Please design a folding rotor blade for a palm-sized toy aircraft. Two make a rotor, which turns anticlockwise seen from above.

Datum: the pivot pin's centre at the middle of its gap, x outward along the blade, z up. The rotor's axis is at x -4.6. The pin is 1.6 mm thick and stands in a gap 1.6 mm high, between plates that end 3.1 mm round the pin. A fixed post, 3.2 mm across, stands on the rotor's axis.

To stow, one blade swings 112° toward its leading edge and the other 75° toward its trailing edge. In flight nothing but spin holds them straight.

A pair lifts 0.17 N at 11,000 rpm; top speed is 14,800 rpm. The body comes within 42 mm of the rotor's axis, and the arm passes 5.7 mm below the datum. Blades hit walls, furniture and fingers. 800,000 a year.

Hitting things is this blade's normal life, so it is polypropylene, which bends and springs back. A polished mould gives it a smooth surface.

The eye is 4.8 mm across and 1.4 mm thick, with a 1.8 mm hole: loose on the pin, so that spin alone straightens the blade. The root stays flat to x 3.2, just past the plates. It is about 5 mm wide there and clears the post when the blade is stowed.

Beyond that the blade twists and widens to about 10 mm near x 10, then narrows to the tip at x 32, 36.7 mm from the rotor's axis. At x 21.6 it falls 2.3 mm over an 8.4 mm chord, a pitch of about 46 mm. The trailing edge stays about 2 mm above the arm.

The blade weighs about 0.21 g, centred 20 mm from the axis. At 14,800 rpm it pulls with 10 N, or 2.4 MPa across the eye's 4.2 mm². Middle thickness falls from 1.3 mm at the root to 0.9 at the tip.

The part in CadQuery (millimetres):

```python
"""Anticlockwise blade."""

import cadquery as cq

HUB_W = 6.2
PIN_D = 1.6
EYE_R = 2.4
EYE_T = 1.4
EYE_PLAY = 0.2
BLADE_PLAN = (  # from the pivot: along, across (+ leads), corner radius
    (1, 2.1, 0), (2.8, 2.5, 0), (4.9, 3.4, 4), (32.2, 3.2, 1.8), (31.8, -3.5, 1.8), (10.3, -6.9, 3.5), (2.8, -2.6, 0), (1, -2.1, 0))
BLADE_SECTIONS = (  # along; leading edge across and up; trailing edge across and up; camber; thickness of middle and edges
    (0.5, 3.7, 0, -3.7, 0, 0, 1.3, 1.3), (3.2, 3.7, 0, -3.7, 0, 0, 1.3, 1.3), (6.7, 3.7, 0.5, -5.5, -2.1, 0.4, 1.1, 0.8),
    (10.3, 3.7, 0.9, -7.2, -3.6, 0.65, 1, 0.6), (21.6, 3.7, 0.9, -5.6, -1.7, 0.55, 0.95, 0.6), (33, 3.7, 0.9, -4, -0.5, 0.4, 0.9, 0.6))
BLADE_SPANS = (BLADE_SECTIONS[:2], BLADE_SECTIONS[1:4], BLADE_SECTIONS[3:])  # root, neck and aerofoil


def aerofoil(along, lead, lead_z, trail, trail_z, camber, thickness, edge):
    middle, crest = (lead + trail) / 2, (lead_z + trail_z) / 2 + camber
    return (
        cq.Workplane("YZ", origin=(along, 0, 0))
        .moveTo(lead, lead_z + edge / 2)
        .spline([(middle, crest + thickness / 2), (trail, trail_z + edge / 2)], includeCurrent=True)
        .lineTo(trail, trail_z - edge / 2)
        .spline([(middle, crest - thickness / 2), (lead, lead_z - edge / 2)], includeCurrent=True)
        .close()
        .val()
    )


def make_anticlockwise_blade():
    blade = cq.Workplane()
    root, neck, foil = (
        cq.Workplane(obj=cq.Solid.makeLoft([aerofoil(*row) for row in span])) for span in BLADE_SPANS
    )
    blade = root.union(neck).union(foil)

    plan = cq.Workplane().polyline([corner[:2] for corner in BLADE_PLAN]).close().extrude(HUB_W, both=True)
    for x, y, radius in BLADE_PLAN:
        if radius:
            plan = plan.edges(cq.selectors.NearestToPointSelector((x, y, 0))).fillet(radius)

    eye = cq.Workplane().circle(EYE_R).extrude(EYE_T / 2, both=True)
    pin_hole = cq.Workplane().circle((PIN_D + EYE_PLAY) / 2).extrude(HUB_W, both=True)
    return blade.intersect(plan).union(eye).cut(pin_hole)


result = make_anticlockwise_blade()
```
